A toy robot's right upper arm is a hollow shell in two halves, screwed together from behind. This is the front half, the one people see.

Datum: the shoulder axis at the arm's middle plane (mm).

- Shoulder peg: 10 across, ending 9 inward, with a 14.8 flange at 16.4 to 18.1 inward. Wings 3.2 thick reach 11 forward and back near its end, and turn the arm with up to 3 N m, where the torso's stop gives way.
- Torso: its flat collar lies 20.7 inward.
- Elbow axis 39 below. The forearm's lug is 11 wide, with 5 mm trunnions reaching 9.7 to each side. It bends 0 to 90° forward, stops there, and must hold any pose.
- Rubber rings of 5 × 1.5 on the trunnions give the friction.
- Two 0.7 mm wires run from the peg to the inner trunnion's end.
- 2.2 mm screws; indoor use; 100,000 a year.

The split runs through both axes, so peg and trunnions are laid in and the second half traps them. The half is moulded in green ABS with a 1.2 mm wall. Left solid, three places would miss that wall: the prongs' tips would be over 5 mm thick, and the riveted plate and the two ribs on the outer side would reach about 4 mm. They would show sink marks and hold up every shot while they cool. So the hollow follows plate and outer ribs at 1.2 mm, and each tip is cored from the seam, down to its 1.2 mm walls and three ribs 1 mm thick, with the same seats cut in them. One rib stands square to the trunnion, 8.3 to 9.3 mm from the arm's middle plane, and carries it. The other two run from that rib to the prong's wall at the gap, 2.8 mm above and below the elbow axis, and back the rubber ring. Beyond the first rib the prong stays open, so that the wires keep their channel. The upper screw's boss ends behind the riveted plate, where the mould can't core its foot: its pilot runs 15 mm deep, and the last 5 mm stay solid and nearly 4 mm thick. A slight sink mark can show there, by the upper rivets, and the spot still cools later than the walls, which can lengthen each shot.

Below, it forms a fork with an 11.6 mm gap for the 11 mm lug. Each prong has half of a 5.2 mm bearing and half of a 7.4 mm ring seat. That leaves 1.2 mm for a 1.5 mm cord, a squeeze of a fifth, which holds the pose. A channel in the inner prong leads the wires to the trunnion.

Inside the pod a box of ribs carries the peg. One wing bears on a wall 1.3 mm thick over about 6 mm: 3 N m across 16 mm is 190 N, or some 24 MPa, within ABS.

Two bosses take the screws, one above the peg and one between peg and elbow. Their spigots stand 1 mm past the seam and align the rear half. The front carries a raised shield with vents and a riveted plate, all drawn in the mould's direction.

The model, in build123d:

```python
"""Right upper arm front, drawn as the left one and mirrored at the end.

The origin lies on the floor under the arm's middle plane: the shoulder axis is at z = 182, and the front faces -Y.
ARM_X and PEG_END count from the robot's middle.
"""

import math
from bisect import bisect
from functools import cache
from itertools import accumulate
from build123d import *

XY, XZ, YZ = Plane.XY, Plane.XZ, Plane.YZ
FRONT, REAR = 1, -1  # sides of XZ
SIDES = (1, -1)  # the robot's left, then its right
WALL = 1.2
DRAFT = 1
RIB_DRAFT = 0.6
INSIDE_R = WALL / 2  # of the corners between walls
SPIGOT_PLAY = 0.12
GATE_ROOM = 0.6  # before a gate, whose vestige stands up to 0.5 proud
FAR = 45  # further than any shell is deep
SMALL = dict(d=2.2, length=6.5, head=4.2, pilot=1.7, boss=4.6, spigot=3.7)
SCREW_SEAT = 2.6  # from the seam to the head
ARM_X = 65
SHOULDER_Z = 182
ELBOW_Z = 143
POD = [
    (162, -16.5, 12.5, 13, 2.8), (166, -20, 15.5, 16.5, 2.8), (176, -20.4, 17, 18.5, 2.8), (188, -20.4, 17, 18.5, 2.8),
    (192.5, -19.6, 15.8, 17.2, 2.8), (199, -14.4, 12.6, 13.8, 2.3),
]
POD_CAP = [(194, -14.4, 12.6, 13.6, 2), (202.2, -12.4, 10.6, 11.4, 2)]
FORK = [
    (134.4, -12, 12, 2.5, 5), (135.6, -12.2, 12.2, 4.8, 5), (138.5, -12.4, 12.4, 7.4, 5), (143, -12.4, 12.4, 8.6, 5),
    (153, -12.4, 12.4, 9.2, 5), (167, -12.4, 12.4, 11.5, 5),
]
FORK_GAP, FORK_ROOF = 5.8, 153.4
SHIELD = [(11.6, 185, 8.5), (11.6, 162.4, 11)]
VENTS = [(1.9, 0), (4.7, 4), (7.3, 0), (4.7, -4)], [(0, 1.9), (3.3, 6.4), (0, 7.4), (-3.3, 6.4)]  # beside and above the cross
VENT_Z, RIVETS = 173.3, [(4, 189.3), (-4, 189.3), (0, 185.6)]
ARM_SCREWS = [(3, 191.5), (4.5, 160.5)]
TRUNNION_D, RING_CORD, RING_SEAT = 5, 1.5, 7.4  # the rings are squeezed by a fifth
TRUNNION_END, TRUNNION_BORE, PRONG_WAY = FORK_GAP + 3.9, 2.2, (9.8, 11.3)  # wires cross the elbow on its axis
WING_T, WING_REACH = 3.2, 11  # key the peg to the arm across the seam, so that torque doesn't wedge the halves apart
PAD_Z = 169.5, 191  # where an arm that is pushed inward or outward bears on the torso
PEG_TAIL = 10
PEG_END = 56


def tan(degrees):
    return math.tan(math.radians(degrees))


def both(half):
    """A symmetric outline from its right half; corners on the middle line without a radius are dropped."""
    half = [c for c in half if c[0] or c[2]]
    return half + [(-u, v, r) for u, v, r in half[::-1] if u]


def rect(u0, u1, v0, v1, r=0):
    return [(u0, v0, r), (u1, v0, r), (u1, v1, r), (u0, v1, r)]


def bends(corners):
    """Each corner with the directions to its neighbours, and 1 if it is convex, else -1."""
    points = [Vector(u, v) for u, v, _ in corners]
    turn = sum(a.cross(b).Z for a, b in zip(points, points[1:] + points[:1]))
    for k, p in enumerate(points):
        a, b = points[k - 1] - p, points[(k + 1) % len(points)] - p
        yield p, a, b, math.copysign(1, b.cross(a).Z * turn)


def shrunk(corners, by):
    """The outline moved inward."""
    out = []
    for (p, a, b, convex), (_, _, r) in zip(bends(corners), corners):
        q = p + (a.normalized() + b.normalized()).normalized() * (convex * by / math.sin(math.radians(a.get_angle(b) / 2)))
        out.append((q.X, q.Y, r and max(r - convex * by, min(r, 0.3))))
    return out


def outline(plane, corners, height=0):
    """The outline as a wire, that far above the plane."""
    found = list(bends(corners))
    wanted = [r / tan(a.get_angle(b) / 2) for (_, a, b, _), (_, _, r) in zip(found, corners)]
    arcs = []
    for k, (p, a, b, _) in enumerate(found):
        fits = min(1, *(0.98 * side.length / max(wanted[k] + wanted[n % len(found)], 1e-9) for side, n in ((a, k - 1), (b, k + 1))))
        reach, half = wanted[k] * fits, math.radians(a.get_angle(b) / 2)
        middle = p + (a.normalized() + b.normalized()).normalized() * (reach * (1 - math.sin(half)) / math.cos(half))
        arcs.append([plane.from_local_coords((q.X, q.Y, height)) for q in (p + a.normalized() * reach, middle, p + b.normalized() * reach)])
    edges = []
    for arc, following, reach in zip(arcs, arcs[1:] + arcs[:1], wanted):
        edges += [Edge.make_three_point_arc(*arc)] if reach else []
        edges.append(Edge.make_line(arc[2], following[0]))
    return Wire(edges)


def wedge(plane, base, start, top, end):
    """Straight faces from one outline to another."""
    return Solid.make_loft([outline(plane, base, start), outline(plane, top, end)], ruled=True)


def prism(plane, corners, start, end, draft=DRAFT):
    """An outline raised from start to end, narrowing by the draft."""
    if not draft:
        return Solid.extrude(Face(outline(plane, corners, start)), plane.z_dir * (end - start))
    return wedge(plane, corners, start, shrunk(corners, abs(end - start) * tan(draft)), end)


def rib(plane, u0, u1, v0, v1, tip, root, draft=RIB_DRAFT):
    """A rib, pocket or notch that has these sizes at its tip and widens toward its root."""
    return prism(plane, rect(u0, u1, v0, v1), tip, root, -draft)


def post(plane, at, d, tip, root, draft=RIB_DRAFT):
    """A boss or hole that is d across at its tip and widens toward its root."""
    seat = Plane(plane.from_local_coords((*at, tip)), x_dir=plane.x_dir, z_dir=plane.z_dir * math.copysign(1, root - tip))
    long = abs(root - tip)
    return Solid.make_cone(d / 2, d / 2 + long * tan(draft), long, seat) if draft else Solid.make_cylinder(d / 2, long, seat)


def turned(plane, at, profile):
    """A profile of (radius, height) turned about the plane's normal through at."""
    points = [plane.from_local_coords((at[0], at[1] + r, h)) for r, h in profile]
    return Solid.revolve(Face(Wire.make_polygon(points)), 360, Axis(plane.from_local_coords((*at, 0)), plane.z_dir))


def stud(plane, at, d, root, tip):
    """A round-headed stud."""
    way, r = math.copysign(1, tip - root), d / 2
    spot = lambda radius, h: plane.from_local_coords((at[0], at[1] + radius, h))
    neck = tip - way * r * 0.84
    shank = Wire.make_polygon(
        [spot(r / 5, tip), spot(0, tip), spot(0, root), spot(r + abs(neck - root) * tan(2), root), spot(r, neck)],
        close=False,
    )
    head = Edge.make_three_point_arc(spot(r, neck), spot(r * 0.74, tip - way * r * 0.26), spot(r / 5, tip))
    return Solid.revolve(Face(Wire([*shank.edges(), head])), 360, Axis(spot(0, 0), plane.z_dir))


def pillow(plane, corners, height, edge, side, inset=0):
    """An outline raised from the seam, with draft and a rounded edge. With inset: the same, that much smaller."""
    corners, height, edge = shrunk(corners, inset), height - inset, max(edge - inset, 0.5)
    shoulder = shrunk(corners, (height - edge) * tan(DRAFT))
    wall = wedge(plane, corners, -side * 0.3 * (inset > 0), shoulder, side * (height - edge))
    rings = []
    for angle in (6, 26, 46, 66, 86):
        by = edge * (math.cos(math.radians(6)) - math.cos(math.radians(angle)))
        ring = [
            (u, v, r * r / (r + by) if r and convex > 0 else r)
            for (u, v, _), (_, _, r), (*_, convex) in zip(shrunk(shoulder, by), shoulder, bends(shoulder))
        ]
        rise = (math.sin(math.radians(angle)) - math.sin(math.radians(6))) / (math.sin(math.radians(86)) - math.sin(math.radians(6)))
        rings.append(outline(plane, ring, side * (height - edge + edge * rise)))
    crown = Solid.make_loft(rings)
    seam = plane.from_local_coords((0, 0, side * (height - edge)))
    return Solid(Shell([
        f for f in wall.faces() + crown.faces() if any(abs((Vector(v) - seam).dot(plane.z_dir)) > 1e-4 for v in f.vertices())
    ])).fix()


def row_at(rows, v):
    """The row at v, on curves that pass through the given rows and never overshoot them."""
    k = min(max(bisect([r[0] for r in rows], v) - 1, 0), len(rows) - 2)
    rate = lambda i, c: (rows[i + 1][c] - rows[i][c]) / (rows[i + 1][0] - rows[i][0])

    def slope(i, c):
        p, q = rate(max(i - 1, 0), c), rate(min(i, len(rows) - 2), c)
        return 2 * p * q / (p + q) if p * q > 0 else 0

    h = rows[k + 1][0] - rows[k][0]
    t = (v - rows[k][0]) / h
    return [
        (1 + 2 * t) * (1 - t) ** 2 * rows[k][c] + t * (1 - t) ** 2 * h * slope(k, c) + t * t * (3 - 2 * t) * rows[k + 1][c] + t * t * (t - 1) * h * slope(k + 1, c)
        for c in range(1, 5)
    ]


def hull(plane, rows, side, inset=0):
    """Half a sculpted body, lofted through rows (v, u0, u1, depth, fullness), with draft on its flanks and ends."""
    low, top = rows[0][0], rows[-1][0]
    fine = []
    for k in range(81):
        v = low + inset + (top - low - 2 * inset) * k / 80
        near = [min(max(v + abs(inset) * j / 8, low), top) for j in range(-8, 9)]
        near = [(row_at(rows, w), math.copysign(math.sqrt(max(inset**2 - (0.9 * (w - v)) ** 2, 0)), inset)) for w in near]
        least = min if inset > 0 else max
        fine.append((
            v, -least(-r[0] - d for r, d in near), least(r[1] - d for r, d in near), least(r[2] - d for r, d in near), near[8][0][3],
        ))
    run = [0, *accumulate(math.hypot(b[0] - a[0], b[1] - a[1], b[2] - a[2]) for a, b in zip(fine, fine[1:]))]
    count, steps, sections = min(2 * len(rows) + 1, 15), 28 if max(r[4] for r in rows) > 5 else 16, []
    for k in range(count):
        v, u0, u1, depth, n = along(fine, run, run[-1] * k / (count - 1))
        shear, base = tan(DRAFT) * (1 - 2 * k / (count - 1)), -0.3 * (inset > 0)
        half, lean = (u1 - u0) / 2, tan(2) * depth
        spot = lambda u, w: plane.from_local_coords(((u0 + u1) / 2 + u, v + shear * w, side * w))
        arch = [(math.cos(math.pi * j / 200), math.sin(math.pi * j / 200) ** (2 / n) if 0 < j < 200 else 0) for j in range(201)]
        arch = [((half - lean * s) * math.copysign(abs(c) ** (2 / n), c), base + (depth - base) * s) for c, s in arch]
        way = [0, *accumulate(math.dist(a, b) for a, b in zip(arch, arch[1:]))]
        points = [spot(*along(arch, way, way[-1] * j / steps)) for j in range(steps + 1)]
        ends = [(spot(-lean, s * depth) - spot(0, 0)).normalized() * (way[-1] / steps) for s in (1, -1)]
        sections.append(Wire([
            Edge.make_spline(points, ends, parameters=list(range(steps + 1)), scale=False),
            Edge.make_line(points[-1], points[0]),
        ]))
    return Solid.make_loft(sections)


def along(items, run, s):
    """The item that lies at s along the run."""
    k = min(bisect(run, s) - 1, len(run) - 2)
    return [a + (b - a) * (s - run[k]) / (run[k + 1] - run[k]) for a, b in zip(items[k], items[k + 1])]


def screw_posts(plane, spots, size, side, wells):
    """The bosses of one half, or the wells of the other."""
    return [post(plane, at, size["head"] + 2.4 if wells else size["boss"], -side, side * FAR) for at in spots]


def screw_spigots(plane, spots, size, side):
    """Tips of the bosses, which locate the other half."""
    return [post(plane, at, size["spigot"], -side, side * 0.5, 0) for at in spots]


def screw_pilots(plane, spots, size, side, depth):
    """Tapered holes, which have the pilot's size 3 mm in from the seam."""
    return [post(plane, at, size["pilot"] - 2 * (depth - 3) * tan(RIB_DRAFT), side * depth, -side * 2) for at in spots]


def screw_wells(plane, spots, size, side, play=SPIGOT_PLAY):
    """Seat for the spigot, clearance hole, and well for the head."""
    seat, hole, well = (size["spigot"] + play) / 2, size["d"] / 2 + 0.15, size["head"] / 2 + 0.2
    profile = [
        (0, -1), (seat, -1), (seat, 1), (hole, 1), (hole, SCREW_SEAT), (well, SCREW_SEAT), (well + FAR * tan(RIB_DRAFT), FAR), (0, FAR),
    ]
    return [turned(plane, at, [(r, side * h) for r, h in profile]) for at in spots]


def blended(shape, edges, radius=INSIDE_R):
    """Each solid of the shape, with those of the edges rounded that are its own."""
    owned = [(solid, [e for e in solid.edges() if e in edges]) for solid in shape.solids()]
    return Compound([solid.fillet(radius, own) if own else solid for solid, own in owned])


def beyond(plane, side, edges):
    """The edges that lie on that side of the plane."""
    return [e for e in edges if side * plane.to_local_coords(e @ 0.5).Z > 0]


def rounded(plane, side, hollow, radius=INSIDE_R):
    """The hollow, with the sharp corners rounded that the walls round it make on that side of the plane."""
    solid, sharp = hollow.solid(), []
    for edge in beyond(plane, side, solid.edges()):
        normals = [face.normal_at(edge @ 0.5) for face in solid.faces() if edge in face.edges()]
        across = normals[0] - normals[-1]
        if across.length > 0.65 and not solid.is_inside(edge @ 0.5 + across * 0.05):
            sharp.append(edge)
    return blended(solid, sharp, radius)


def ribbed(plane, side, hollow, *groups):
    """The hollow less each group of ribs or bosses in turn, with their roots rounded on that side of the plane."""
    for ribs in groups:
        rest = Compound(hollow.cut(*ribs).solids())
        hollow = blended(rest, beyond(plane, side, new_edges(hollow, *ribs, combined=rest)))
    return hollow


def fork_slot(side, inset=0):
    half = FORK_GAP + inset
    return rib(XZ, -half, half, 120, FORK_ROOF + inset, -side, side * 14)


@cache
def upper_arm_form(side, inset=0):
    parts = [
        hull(XZ, POD_CAP, side, inset),
        hull(XZ, FORK, side, inset).cut(
            fork_slot(side) if inset <= 0 else prism(
                XZ,
                rect(-FORK_GAP - inset, FORK_GAP + inset, 120, FORK_ROOF + inset),
                -side, side * 14, -RIB_DRAFT,
            )
        ),
    ]
    if side == FRONT:
        parts.append(pillow(XZ, both(SHIELD), 20.8, 3, side, inset))
    return hull(XZ, POD, side, inset).fuse(*parts)


def upper_arm_notches(side):
    """Seats of the shoulder peg, the elbow's trunnions and friction rings, and a way for wires down the inner prong."""
    ring_end, bearing_end, tail = FORK_GAP + RING_CORD + 0.2, TRUNNION_END + 0.3, PEG_END - ARM_X
    seats = [
        (0, 0), (RING_SEAT / 2, 0), (RING_SEAT / 2, ring_end), (TRUNNION_D / 2 + 0.1, ring_end + 0.1), (TRUNNION_D / 2 + 0.1, bearing_end),
        (0, bearing_end),
    ]
    seats = seats[2:] + [(r, -h) for r, h in seats[:1:-1]]
    return [
        turned(YZ, (0, ELBOW_Z), seats),
        post(YZ, (0, SHOULDER_Z), PEG_TAIL, POD[2][1] - 1, tail, 0),  # the screws draw both seats tight on the peg
        rib(XZ, tail - 3, tail, SHOULDER_Z - WING_T / 2, SHOULDER_Z + WING_T / 2, side * (WING_REACH + GATE_ROOM), -side),
        rib(XZ, -PRONG_WAY[1], -PRONG_WAY[0], ELBOW_Z - 1.4, ELBOW_Z + 6, side * TRUNNION_BORE / 2, -side),
    ]


def upper_arm(side):
    # In each prong's tip one rib carries the trunnion, and two back the rubber ring
    tips = [rib(XZ, s * 8.3, s * 9.3, 130, ELBOW_Z + 5, -side, side * 14) for s in SIDES]
    tips += [
        rib(XZ, s * (FORK_GAP + 0.5), s * 8.8, z - 0.5, z + 0.5, -side, side * 14)
        for s in SIDES for z in (ELBOW_Z - 2.8, ELBOW_Z + 2.8)
    ]
    land = rib(XZ, -24, POD[2][1] + 2.2, SHOULDER_Z - 8.5, SHOULDER_Z + 8.5, -side, side * 14)  # carries the peg's neck
    # A box of ribs carries the peg's tail and wings, and backs the wall where it bears on the torso.
    tail, room = PEG_END - ARM_X - 0.8, upper_arm_form(side, WALL)
    box = rib(XZ, -24, tail, PAD_Z[0] - WALL / 2, PAD_Z[1] + WALL / 2, -side, side * FAR)
    pocket = room & prism(XZ, rect(-26, tail - 1.3, PAD_Z[0] + WALL / 2, PAD_Z[1] - WALL / 2), -side, side * 30, RIB_DRAFT)
    upper, lower = screw_posts(XZ, ARM_SCREWS, SMALL, side, side == REAR)
    plate = both([(8, 193, 1.5), (8.6, 182.6, 1.5)])
    outer_ribs = lambda inset=0: [pillow(XZ, rect(12, 19.8, z - 2.8, z + 2.8, 2.4), 7, 1.6, side, inset) for z in (176, 186)]
    hollow = ribbed(XZ, side, rounded(XY.offset(POD_CAP[0][0] + WALL * 2), 1, room), [box], [lower])
    if side == FRONT:
        hollow = hollow.fuse(prism(XZ, shrunk(plate, WALL), 14, 20.2 - WALL, 5))  # follows the riveted plate
    hollow = Compound(Compound(hollow.solids()).cut(upper, *tips).solids())
    with BuildPart() as shell:
        add(upper_arm_form(side))
        add(outer_ribs())
        if side == FRONT:
            # riveted plate
            add([prism(XZ, plate, 14, 20.2, 5), *[stud(XZ, at, 2.2, 19, 21.5) for at in RIVETS]])
        add([hollow, rounded(XZ, side, pocket.cut(land))], mode=Mode.SUBTRACT)
        add(outer_ribs(WALL), mode=Mode.SUBTRACT)  # the outer ribs are hollow
        add(upper_arm_notches(side), mode=Mode.SUBTRACT)
        if side == FRONT:
            vents = [[(s * u, VENT_Z + s * v, 0.4) for u, v in vent] for vent in VENTS for s in SIDES]
            add(screw_spigots(XZ, ARM_SCREWS, SMALL, side))
            # the upper pilot is deeper, to leave less of its boss solid behind the plate
            pilots = screw_pilots(XZ, ARM_SCREWS[:1], SMALL, side, 15) + screw_pilots(XZ, ARM_SCREWS[1:], SMALL, side, 8)
            add([prism(XZ, vent, 15, FAR, 0) for vent in vents] + pilots, mode=Mode.SUBTRACT)
        else:
            add(screw_wells(XZ, ARM_SCREWS, SMALL, side), mode=Mode.SUBTRACT)
    return shell.part


@cache
def make_left_upper_arm_front():
    return upper_arm(FRONT)


piece = make_left_upper_arm_front()

with BuildPart() as mirrored:
    add(piece.mirror(YZ))

result = mirrored.part
```
